- Protects the encoder at the back of a servo motor from coolant (IP65) and carries the feedback socket.
- Datum: the motor's back face and axis. The face reaches 64.8 above the axis. A pilot of 63.8 stands 4 high. Four M4 threads, 8.5 deep, lie on a 73 circle at 45°.
- A 1 mm rubber gasket lies on that face and wants squeezing to 0.8.
- Encoder, plug and wires fill a radius of 32, but only 27 toward the four threads, up to 34 behind the face.
- Socket on top, facing up, axis 20.5 behind the face: plate 38.1 square on a gasket 0.8 thick, M3 screws 29.4 apart with a sealing O-ring in each head, body 28.6, solder cups reaching 10 below the plate. Its lower end must be at least 55 above the axis, so that fifteen wires can fold below it.
- Room: 70 behind the face.
- 5,000 a year.

A thin closed shell with a socket seat on one side is a typical pressure die casting, so it is A380 with walls of about 3 mm. The round part is 88 mm across and 48 long, with a band of 90 along its first 18 mm. A turret grows from it to 66.7 above the axis, which puts the socket's lower end at 57.5. Its roof is 4.5 mm, to give the M3 screws some thread.

The inside opens toward the motor with 1.5° of draft, the screws' wells toward the back. The rim, its recess, the socket's seat and the holes are machined.

Four columns carry the cover's screws in wells of 7.6 mm, wide enough for M4 cap heads. With the seat 12 mm from the rim, 20 mm screws reach 7.2 mm into the motor.

A recess 3.2 mm deep lands the columns on the 4 mm pilot. That centres the cover and leaves exactly 0.8 mm for the gasket. Shallow flutes along the outside add surface for cooling.

CAD program (FreeCAD, mm):

```python
"""Encoder cover. Its rim lies at Z = 0, which is 0.8 behind the motor's back face; Z points away from the motor, Y up.
A size that ends in _AT is counted from the motor's front mounting face, 134 ahead of its back face."""

import math
import FreeCAD as App
import Part
from FreeCAD import Vector

DRAFT = 1
COVER_STOCK = 0.5
SQUEEZED_GASKET = 0.8
CLEAR = {3: 3.4, 4: 4.5, 8: 8.4}  # ISO 273 clearance holes
FLANGE_T = 12
HOUSING_AT, HOUSING_L = FLANGE_T, 114
REAR_AT, REAR_T = HOUSING_AT + HOUSING_L, 8
COVER_PILOT_D = 64
COVER_PILOT_H = 4
COVER_AT, COVER_L, COVER_D, COVER_EDGE = REAR_AT + REAR_T + SQUEEZED_GASKET, 48, 88, 2
BAND_D, BAND_L = 90, 18
FLUTE_D, FLUTE_PITCH, FLUTES, TOP_FLUTES = 3, 7.2, 12, 10
TURRET_W, TURRET_L, TURRET_TOP = 41, 40, 66.7
COVER_WALL, TURRET_ROOF = 3, 4.5
COVER_STOP = COVER_PILOT_H - SQUEEZED_GASKET
COVER_PCD = 73
COVER_M = 4
COVER_SEAT = 12
WELL_D = 7.6
COLUMN_D = 13.5
FEEDBACK_SHELL, FEEDBACK_AT = (38.1, 29.4, 31.8, 29, 26.5, 28.6), 154.5
SOCKET_M = 3
SOCKET_PLAY = 0.5
ORIGIN, Y, Z = Vector(0, 0, 0), Vector(0, 1, 0), Vector(0, 0, 1)


def polar(radius, angle):
    return radius * math.cos(math.radians(angle)), radius * math.sin(math.radians(angle))


def lean(depth, angle):
    """How far a drafted wall leans over that depth."""
    return depth * math.tan(math.radians(angle))


COVER_POINTS = [polar(COVER_PCD / 2, 45 + 90 * k) for k in range(4)]


def screw_points(shell):
    return [(x * shell[1] / 2, y * shell[1] / 2) for x, y in ((1, 1), (-1, 1), (-1, -1), (1, -1))]


def outline(corners):
    """A closed wire from corners (point, fillet)."""
    starts, middles, ends = [], [], []
    for i, (p, radius) in enumerate(corners):
        a = (corners[i - 1][0] - p).normalize()
        b = (corners[(i + 1) % len(corners)][0] - p).normalize()
        half = a.getAngle(b) / 2
        starts.append(p + a * (radius / math.tan(half)))
        middles.append(p + (a + b).normalize() * (radius / math.sin(half) - radius))
        ends.append(p + b * (radius / math.tan(half)))
    edges = []
    for i, (p, radius) in enumerate(corners):
        if radius:
            edges.append(Part.Arc(starts[i], middles[i], ends[i]).toShape())
        edges.append(Part.LineSegment(ends[i], starts[(i + 1) % len(corners)]).toShape())
    return Part.Wire(edges)


def turned(points, seam):
    """Half a section revolved about Z, from corners (radius, z) or (radius, z, fillet); the seam lies at that angle."""
    corners = [(Vector(*polar(p[0], seam), p[1]), p[2] if len(p) > 2 else 0) for p in points]
    return Part.Face(outline(corners)).revolve(ORIGIN, Z, 360)


def drafted_block(width, height, radius, length, angle):
    """A block that rises from the mouth, with its low side at Y = 0, rounded corners and drafted walls."""
    wires = []
    for z, inset in ((0, 0), (length, lean(length, angle))):
        x = width / 2 - inset
        corners = ((-x, inset), (x, inset), (x, height - inset), (-x, height - inset))
        wires.append(outline([(Vector(cx, cy, z - COVER_STOCK), radius - inset) for cx, cy in corners]))
    return Part.makeLoft(wires, True, True)


def cover_casting():
    length = COVER_L + COVER_STOCK
    body = turned([(0, -COVER_STOCK), (COVER_D / 2, -COVER_STOCK), (COVER_D / 2 - lean(length, DRAFT), COVER_L, COVER_EDGE), (0, COVER_L)], 90 + FLUTE_PITCH / 2)

    # cooling flutes between the screws' wells; on top, all but the outer two begin behind the turret
    flutes = []
    for side, count in ((0, FLUTES), (90, TOP_FLUTES), (180, FLUTES), (270, FLUTES)):
        for k in range(count):
            start = TURRET_L if side == 90 and 0 < k < count - 1 else BAND_L
            angle = side + FLUTE_PITCH * (k - (count - 1) / 2)
            x, y = polar(COVER_D / 2 + 0.5 - lean(start - BAND_L, DRAFT), angle)
            flute = Part.makeCone(FLUTE_D / 2, FLUTE_D / 2 + lean(COVER_L, DRAFT) / 2, COVER_L)
            flute.Placement = App.Placement(Vector(x, y, start - 1), App.Rotation(Z, angle) * App.Rotation(Y, -DRAFT))
            flutes.append(flute)
    body = body.cut(flutes)

    band = turned([(0, -COVER_STOCK), (BAND_D / 2, -COVER_STOCK), (BAND_D / 2 - lean(BAND_L, 1.5), BAND_L, 0.5), (0, BAND_L)], 90)
    turret = drafted_block(TURRET_W + 1, TURRET_TOP + COVER_STOCK + lean(TURRET_L, DRAFT), 1.5, TURRET_L + COVER_STOCK, DRAFT)
    body = body.fuse([band, turret]).removeSplitter()

    inner_r = COVER_D / 2 - COVER_WALL - 0.5
    cavity = turned([(0, -COVER_STOCK), (inner_r, -COVER_STOCK), (inner_r - lean(length - COVER_WALL, 1.5), COVER_L - COVER_WALL, 1.5), (0, COVER_L - COVER_WALL)], 45)
    room = drafted_block(TURRET_W - 2 * COVER_WALL + 1, TURRET_TOP - TURRET_ROOF, 2, TURRET_L + COVER_STOCK - COVER_WALL, 1.5)
    column = Part.makeCone(COLUMN_D / 2, COLUMN_D / 2 + lean(length, 1.5), length, Vector(COVER_PCD / 2, 0, -COVER_STOCK))
    columns = [column.rotated(ORIGIN, Z, 45 + 90 * k) for k in range(4)]
    body = body.cut(cavity.fuse(room).removeSplitter().cut(columns))

    # wells for the screws
    wells = [Part.makeCone(WELL_D / 2, WELL_D / 2 + lean(COVER_L - COVER_SEAT, DRAFT), COVER_L - COVER_SEAT, Vector(x, y, COVER_SEAT)) for x, y in COVER_POINTS]
    return body.cut(wells)


# the rim and the turret's top are machined flat
part = cover_casting().common(Part.makeBox(120, 60 + TURRET_TOP, COVER_L + 10, Vector(-60, -60, 0)))

# the columns stop on the pilot and so set the gasket's squeeze
part = part.cut(Part.makeCylinder(COVER_PILOT_D / 2, COVER_STOP))
part = part.cut([Part.makeCylinder(CLEAR[COVER_M] / 2, COVER_SEAT, Vector(x, y, 0)) for x, y in COVER_POINTS])

top = Vector(0, TURRET_TOP, FEEDBACK_AT - COVER_AT)
socket = [Part.makeCylinder((FEEDBACK_SHELL[5] + SOCKET_PLAY) / 2, TURRET_ROOF + 2, top, -Y)]
for x, z in screw_points(FEEDBACK_SHELL):
    socket.append(Part.makeCylinder(SOCKET_M / 2, TURRET_ROOF + 2, top + Vector(x, 0, z), -Y))
part = part.cut(socket)

result = part.removeSplitter()
Part.show(result)
```
